Top plate of a film-stretching head; it locates rollers and motors. Coordinates (x,y) in mm from the head's pivot, y left.
- Roller housings, 54 mm, three M5 on 43 mm circles: (−282,61), (−255,−14), (−228,−89).
- Gearmotors below, 6.1 kg together, 8.5 N m each: (−207,89), pilot 40, four M5 screws on 52; (−176,−28), pilot 45, four M5 screws on 60. Gear centres must hold 80 mm.
- M8 frame lugs: (−48,−110), (−93,8), (−61,120), (−165,155); 5 mm pins: (−48,−94), (−181,155).
- Idler rods, M5: (−265,154), (−250,−179).
- Tension arm: 14 mm bush (−311,−130), 8 mm stop pin (−296,−117), spring M4 (−204,−159).
- Sensor cables: (−140,−115). Door bolt, 10 mm, notched: (−313,−98). Guard tenons, 7.5 mm: (−240,34), (−262,−119). Door-post angle, M6: (−277,138).
- Sensor brackets and door switch, two M4 each, 14 mm apart, midpoints: (−243,−158), (−109,−170), (−303,−55).
- Cover screws, M4, sideways: (−264,−207), (−28,−6), (−115,175).
- 250 a year.

The gear centres depend on this plate, so rollers and motors all register in it. 6061 plate, 8 mm thick, takes M4 to M6 threads directly and weighs a third of steel at the head's height.

The outline and the larger openings are laser-cut. The threads' holes and the first pin's 5.1 mm one are drilled, and the tension arm's two press fits are reamed: 14 mm for the bush and 7.98 mm for the stop pin. Three seats of 54.06 mm are then milled 1.5 mm deep, so the housings are centred by their rims and not by screws. The motors' pilots sit in holes with 0.2 mm of play. A 5.1 mm hole and a slot of the same width over the frame's pins put the plate back in the same place after service, while four 9 mm holes only clamp. The pins stand 282 mm apart in welded lugs, which won't come out within the 0.1 mm of play that two round holes would leave. So the slot, at (−181,155), is 7 mm long on the line between the pins and gives the second one 1 mm each way, more than the 0.5 mm that the 9 mm holes leave their M8 screws. It is milled along with the seats.

The cover's screws come from the side, so three 20 mm wide ears reach out to its wall and are tapped M4 in their edges. A slot from the door bolt's hole out to the plate's rear edge lets the lifted bolt's notch pass, and another takes the sensor cables.

CAD program (CadQuery, mm):

```python
"""Carriage roof, the head's top plate. Origin on the floor under the head's pivot, with the head lowered; z up."""

import math
import cadquery as cq

SIDES = (-1, 1)
PITCH = {4: 0.7}
CLEAR = {5: 5.5, 8: 9}
FORM_PLAY = 0.2  # room for the scatter of a formed wall
N7 = 0.02
DOWEL = 5
ROOF_Z = 577
ROOF_T = 8
ROOF_TOP = ROOF_Z + ROOF_T
FRONT = -35
FRONT_LEFT = -48
CHANNEL_X = -80
RIGHT = -195
LEFT = 168
REAR = -327
WALL_T = 3
PANEL_T = 1.5
DOOR_T = 2
CORNER, CORNER_ANGLE, CORNER_L, HINGE_S, JAMB_T = cq.Vector(REAR, 83), 65, 94, 53, 6
HINGE_OUT = 4
BOLT_AT = cq.Vector(-313, -98)
BOLT_D = 10
BOLT_HOLE = 10.4
BOLT_NOTCH = 4
LUG = 20
LUG_DOWEL = 16
ANGLE_S = HINGE_S + 18
ANGLE_HOLE = 16
MODULE = 2
GEAR_Z = 30
MOTOR_Z = 50
ROW_ANGLE, ROW_START, ROLLER_PITCH = -70, 76, 80  # the rollers stand on a line through the door's hinge
HOUSING = (54, 14)
HOUSING_PCD = 43
REGISTER, REGISTER_PLAY = 1.5, 0.06  # a milled seat in base and roof centres each housing
GEARMOTOR_SIZES = ((62, 52, 40, 205), (72, 60, 45, 235))  # slow and fast: diameter, screw circle, pilot and length
INLET_IDLER, EXIT_IDLER = cq.Vector(-265, 153.5), cq.Vector(-250, -179)
SHIELD_T = 2
SHIELD_INWARD = 29
EXIT_Y = -116
EXIT_X = (-281.5, -274)
TENON_HOLE = 8
DANCER_AT = cq.Vector(-311, -130)
CAM_STOP = (20, 42)
CAM_ANCHOR = cq.Vector(-204, -159)
CAM_PIN = 8
COVER_T = 3
COVER_RIM = 569
COVER_DRAFT = 3
COVER_RIGHT = -207
COVER_FRONT = -28
COVER_LEFT = 175
EYE_AT = cq.Vector(-100, -183)
SENSOR_WAY = cq.Vector(-140, -115)
EYE_AIM = 35
EAR_W = 20
REED_Y, REED_GAP = -55, 4
SENSOR_R = 35.5
SENSOR_ANGLE = -22
SENSOR_OUT = 22


def heading(angle):
    return cq.Vector(math.cos(math.radians(angle)), math.sin(math.radians(angle)))


def spot(origin, angle, x, y=0):
    """The point (x, y) of a frame turned by angle about origin."""
    return origin + heading(angle) * x + heading(angle + 90) * y


def on_jamb(s, out=0):
    """A point by the carriage's slanted corner: how far along it, and how far outward."""
    return spot(CORNER, CORNER_ANGLE, s, out)


DOOR_AXIS = on_jamb(HINGE_S, HINGE_OUT)


def in_row(reach, inward=0):
    """A point by the line of the rollers: how far from the door's hinge, and how far behind the line."""
    return spot(DOOR_AXIS, ROW_ANGLE, reach, inward)


ROW = [ROW_START + k * ROLLER_PITCH for k in range(3)]
MESH = MODULE * (GEAR_Z + MOTOR_Z) / 2
ROLLERS = [in_row(reach) for reach in ROW]
STRETCH_MOTORS = (
    in_row(ROW[0], MESH),
    in_row(ROW[1] + ROLLER_PITCH / 2, math.sqrt(MESH**2 - ROLLER_PITCH**2 / 4)),
)
TENONS = [
    in_row(ROW[0] + ROLLER_PITCH / 2, SHIELD_INWARD + SHIELD_T / 2),
    cq.Vector(EXIT_X[1] + 12, EXIT_Y - 1.5 * SHIELD_T),
]
LUGS = [
    cq.Vector(FRONT - WALL_T - LUG / 2, -110),
    cq.Vector(CHANNEL_X - WALL_T - LUG / 2, 8),
    cq.Vector(FRONT_LEFT - WALL_T - LUG / 2, 120),
    cq.Vector(-165, LEFT - WALL_T - LUG / 2),
]
ROOF_DOWELS = [LUGS[0] + cq.Vector(0, LUG_DOWEL), LUGS[3] - cq.Vector(LUG_DOWEL, 0)]
COVER_FIXINGS = [
    cq.Location((x, y, COVER_RIM), (0, 0, 1), a)
    for x, y, a in ((-264, COVER_RIGHT, 90), (COVER_FRONT, -6, 180), (-115, COVER_LEFT, -90))
]  # x inward


def circle_of(count, pcd, centre, start=0):
    return [centre + heading(start + k * 360 / count) * (pcd / 2) for k in range(count)]


def roof_screws():
    """M4 threads for the two sensor brackets and the door's switch."""
    return (
        [spot(DANCER_AT, SENSOR_ANGLE, SENSOR_R + SENSOR_OUT + 16, s * 7) for s in SIDES]
        + [spot(EYE_AT, 90 + EYE_AIM, 16, s * 7) for s in SIDES]
        + [cq.Vector(REAR + DOOR_T + REED_GAP + 18, REED_Y + s * 7) for s in SIDES]
    )


# the plate, with its corners (x, y, radius)
right, inner = RIGHT + PANEL_T, REAR + DOOR_T
slant = on_jamb(CORNER_L + 1, -JAMB_T - 0.3)
corners = [
    (FRONT - 1, right, 6),
    (FRONT - 1, LEFT - 1, 14),
    (slant.x, slant.y, 3),
    (inner, 72, 0),
    (inner, right, 22),
]
roof = (
    cq.Workplane("XY", origin=(0, 0, ROOF_Z))
    .polyline([(x, y) for x, y, r in corners])
    .close()
    .extrude(ROOF_T)
)
for x, y, r in corners:
    if r:
        roof = roof.edges(cq.selectors.NearestToPointSelector((x, y, ROOF_Z + ROOF_T / 2))).fillet(r)

# the cover sits on three ears
ear_x = COVER_T + FORM_PLAY + (ROOF_TOP - COVER_RIM) * math.tan(math.radians(COVER_DRAFT))
ear = (
    cq.Workplane("XY")
    .box(EAR_W, EAR_W, ROOF_T, centered=(True, True, False))
    .edges("|Z")
    .fillet(2)
    .translate((ear_x + EAR_W / 2, 0, ROOF_Z - COVER_RIM))
)
# blind M4 thread into an ear on the roof's edge, drilled three pitches deeper
screw_start = (COVER_T, 0, ROOF_Z + ROOF_T / 2 - COVER_RIM + 0.5)
screw = (
    cq.Workplane("YZ", origin=screw_start)
    .circle(4 / 2)
    .extrude(12)
    .union(cq.Workplane("YZ", origin=screw_start).circle((4 - PITCH[4]) / 2).extrude(12 + 3 * PITCH[4]))
    .rotate((0, 0, 0), (0, 1, 0), COVER_DRAFT)
)
for fixing in COVER_FIXINGS:
    roof = roof.union(ear.val().moved(fixing)).cut(screw.val().moved(fixing))

# bearings, idlers, dancer, bolt and shield tenons
roof = (
    roof.copyWorkplane(cq.Workplane("XY", origin=(0, 0, ROOF_TOP)))
    .pushPoints(ROLLERS).hole(28)
    .pushPoints([INLET_IDLER, EXIT_IDLER]).hole(CLEAR[5])
    .pushPoints([DANCER_AT]).hole(14)
    .pushPoints([BOLT_AT]).hole(BOLT_HOLE)
    .pushPoints(TENONS).hole(TENON_HOLE)
    .pushPoints([p for roller in ROLLERS for p in circle_of(3, HOUSING_PCD, roller, 60)]).hole(5)
    # the lifted bolt's notch passes here
    .pushPoints([BOLT_AT + cq.Vector(-11, BOLT_NOTCH / 2 + 0.3)])
    .slot2D(30, BOLT_D - BOLT_NOTCH + 2)
    .cutBlind(-ROOF_T)
)

for motor, size in zip(STRETCH_MOTORS, GEARMOTOR_SIZES):
    roof = (
        roof.pushPoints([motor]).hole(size[2] + 0.2)
        .pushPoints(circle_of(4, size[1], motor, 45)).hole(CLEAR[5])
    )

line = ROOF_DOWELS[1] - ROOF_DOWELS[0]
roof = (
    roof.pushPoints(ROOF_DOWELS[:1]).hole(DOWEL + 0.1)
    # for the scatter of the welded lugs
    .pushPoints(ROOF_DOWELS[1:])
    .slot2D(DOWEL + 2, DOWEL + 0.1, math.degrees(math.atan2(line.y, line.x)))
    .cutBlind(-ROOF_T)
    .pushPoints(LUGS).hole(CLEAR[8])
    .pushPoints(roof_screws() + [CAM_ANCHOR]).hole(4)
    .pushPoints([on_jamb(ANGLE_S, -JAMB_T - ANGLE_HOLE)]).hole(6)
    .pushPoints([spot(DANCER_AT, CAM_STOP[1], CAM_STOP[0])]).hole(CAM_PIN - N7)
    # sensor cables
    .pushPoints([SENSOR_WAY])
    .slot2D(30, 10)
    .cutBlind(-ROOF_T)
)

# the housings' seats
result = roof.pushPoints(ROLLERS).hole(HOUSING[0] + REGISTER_PLAY, REGISTER)
```
